Copper wire must not touch the steel teeth of a motor's stator. Two of these pieces, pushed on from opposite ends, insulate one tooth and guide its coil. Datum: the end of the steel stack; radii from the shaft axis.

- Tooth: 13.5 wide from radius 56 to 73, stack 80 long. Beyond 73 the steel widens to 16 each side of the middle; inside 56, to 12.4.
- Coil: 18 turns of 2.1 mm wire in three layers of six, pitch 2.3. The wire's middle may not bend tighter than 2.5 mm. Its start leaves outward, 9.4 mm from the tooth's middle.
- Walls beside the tooth: at most 1.8 mm, since the next coil is close.
- At the stack's rear end a circuit board rests on these pieces, 15 mm from the steel.
- 200 V supply, 155 °C winding class, flame-retardant. Resin is poured round the finished winding.
- Needed: 144,000 a year.

The piece is half a bobbin: a channel for the slot, a cap over the stack's end and two cheeks. PBT with 30% glass, grade V0, insulates and keeps its shape as the wire is pulled tight. At 144,000 a year moulding is the obvious process.

At the stack's end the walls are 1.55 mm, with 0.05 of play on the steel. That leaves 13.8 mm between the cheeks, and six rows at 2.3 need 13.6. The channel reaches 39.9 mm into the slot, so two pieces meet at mid-stack with 0.2 mm between them. The resin poured later has to close that gap.

The cap stands 3 mm high, with edges rounded to 2.35, which gives the wire's middle a bend of 3.4. It is hollow underneath, to keep the wall even. The outer cheek is 15 high and carries the board; the inner one stops 1 mm lower. A notch 2.7 wide in the outer cheek lets the wire's start out. Cut right down to the level of the steel, it would let a start pulled tight outward lie on the bare steel edge at radius 73. So it ends 1.5 mm above the steel, with its inner edge rounded to 1.5, which gives the wire's middle a bend of 2.55. Half a degree of draft on each face frees the long walls from the mould, and thins them to about 0.85 mm at mid-stack.

The part in build123d (millimetres):

```python
"""Tooth insulator. Half of one tooth's bobbin: z = 0 lies on the end of the stack, the tooth points to -x."""

from build123d import *

CUT = Mode.SUBTRACT
SHEET = 0.5
SHEETS = 160
STACK = SHEET * SHEETS
TOOTH_W = 13.5
TIP_BACK = 56
YOKE_AT = 73
YOKE_HALF = 16
LINER, LINER_PLAY, LINER_DRAFT, CAP_H, CHEEK_H, TIP_HALF = 1.55, 0.05, 0.5, 3, 15, 12.7
WIRE = 2.1
WIRE_BEND = 3.4
SILL = 1.5  # height and rounding of the notch's floor, which keeps the wire's start off the steel


def prism(sketch, z0, z1, draft=0, mode=Mode.ADD):
    """Extrudes a sketch from z0 to z1, narrowing by its draft."""
    faces = [face.moved(Pos(0, 0, z0)) for face in sketch.faces()]
    extrude([f if f.normal_at().Z * (z1 - z0) > 0 else -f for f in faces], amount=abs(z1 - z0), taper=draft, mode=mode)


def oblong(length, width, radius=0, places=((0, 0),)):
    with BuildSketch() as sketch:
        with Locations(*places):
            RectangleRounded(length, width, radius) if radius else Rectangle(length, width)
    return sketch.sketch


COIL_HALF = TOOTH_W / 2 + LINER_PLAY + LINER  # what the first layer lies on
COIL_OUTER = YOKE_AT - LINER_PLAY - LINER

x0, x1, y0, y1 = TIP_BACK + LINER_PLAY, YOKE_AT - LINER_PLAY, TOOTH_W / 2 + LINER_PLAY, YOKE_HALF - 0.5
with BuildSketch() as channel:
    Polygon((x0, y0), (x1, y0), (x1, y1), (COIL_OUTER, y1), (COIL_OUTER, COIL_HALF), (x0 + LINER, COIL_HALF), (x0 + LINER, TIP_HALF), (x0, TIP_HALF), align=None)
    chamfer(channel.vertices().group_by(Axis.Y)[0], 0.4)
    mirror(about=Plane.XZ)
with BuildPart() as notch:
    prism(oblong(5, WIRE + 0.6, places=[(COIL_OUTER + 2, -COIL_HALF - WIRE / 2 - 0.3)]), CHEEK_H, 0, LINER_DRAFT)
    with BuildSketch(Plane.XZ):
        with Locations((COIL_OUTER + SILL - 0.02, 0)):  # the rounding runs out in the cheek's inner face
            Circle(SILL)
    extrude(amount=YOKE_HALF, mode=CUT)
with BuildPart() as insulator:
    with BuildSketch(Plane.YZ.offset(x0 + LINER / 2)) as arch:
        Rectangle(2 * COIL_HALF, CAP_H, align=(Align.CENTER, Align.MIN))
        fillet(arch.vertices().group_by(Axis.Y)[-1], WIRE_BEND - WIRE / 2)
    extrude(amount=x1 - x0 - LINER)
    prism(oblong(LINER, 2 * TIP_HALF, places=[(x0 + LINER / 2, 0)]), 0, CHEEK_H - 1, LINER_DRAFT)
    prism(oblong(LINER, 2 * y1, places=[(x1 - LINER / 2, 0)]), 0, CHEEK_H, LINER_DRAFT)
    prism(oblong(COIL_OUTER - x0 - LINER, 2 * y0, places=[((COIL_OUTER + x0 + LINER) / 2, 0)]), 0, CAP_H - LINER, 10, CUT)
    add(notch.part, mode=CUT)  # lets the wire's start out, over the sill
    prism(channel.sketch, 0, 0.1 - STACK / 2, LINER_DRAFT)

result = insulator.part
```
